Stray light is the problem here. The drone's downward infrared lamp is soldered under the circuit board, and a receiver sits on the same side of that board. Nothing but the hand or floor below may send the lamp's light back. We need a piece that closes the space between board and pod floor round the lamp.

With zero at the floor's upper face, the board's underside is 3.8 mm up. Both heights vary by a tenth or two. The floor is 1 mm thick, with a 5.2 mm round hole under the lamp. The lamp's body is 3.2 by 1.6 mm and 0.6 mm high. Its lens, 1.5 mm in diameter, ends 1.8 mm below the board.

The piece is dropped in before the board, which is then screwed down. It must stay in place meanwhile, and must not press on the lamp. Quantity: 200,000 a year.

A rigid tube would leave a gap or lift the board, since the heights vary. I make the sleeve of soft black TPE and 4.2 mm high over the floor. The board squeezes it by 0.4 mm, about a tenth, so it stays shut against light at both ends.

A 5.1 mm nose drops into the floor's hole and locates the sleeve until the board arrives. It is 1.6 mm long, so it lines the whole hole and stands 0.6 mm out below. The 6.2 mm body forms a shoulder that rests on the floor.

The lamp's body is 3.6 mm across its corners. A recess 4.7 mm wide and 1.1 mm deep at the top clears it, then narrows to a 3.3 mm bore that confines the beam.

All of it is round about one axis. An injection mould parts at the shoulder, and one pin from the upper half forms recess and bore.

The part in build123d (millimetres):

```python
"""Floor sleeve. Black and soft: squeezed between the pod's floor, at z = 0, and the board, it shuts the downward emitter in"""

import math
from build123d import *

DRAFT = 1
LEAN = math.tan(math.radians(DRAFT))
RELIEF = 0.05
LEAD_IN = 0.3
RING_D = 4.9
RING_FLANGE = (6.2, 1.55)
RING_HOLE = RING_D + 0.3
SLEEVE_BORE, SLEEVE_ROOM, SLEEVE_NOSE, SLEEVE_SQUEEZE = 3.3, (4.7, 1.1), 1.6, 0.4
FLOOR_Z, FLOOR_T = 2.2, 1
FLOOR_TOP = FLOOR_Z + FLOOR_T
BOARD_Z = 7

bore, (room_d, room_h), body, top = SLEEVE_BORE / 2, SLEEVE_ROOM, RING_FLANGE[0] / 2, BOARD_Z - FLOOR_TOP + SLEEVE_SQUEEZE
nose = RING_HOLE / 2 - RELIEF
with BuildPart() as sleeve:
    with BuildSketch(Plane.XZ):
        Polygon((bore, -SLEEVE_NOSE), (nose - 0.2, -SLEEVE_NOSE), (nose, LEAD_IN - SLEEVE_NOSE), (nose, 0), (body, 0), (body - top * LEAN, top), (room_d / 2, top),
                (room_d / 2 - RELIEF, top - room_h), (bore + 0.1, top - room_h - 0.6), align=None)
    revolve(axis=Axis.Z)

result = sleeve.part
```
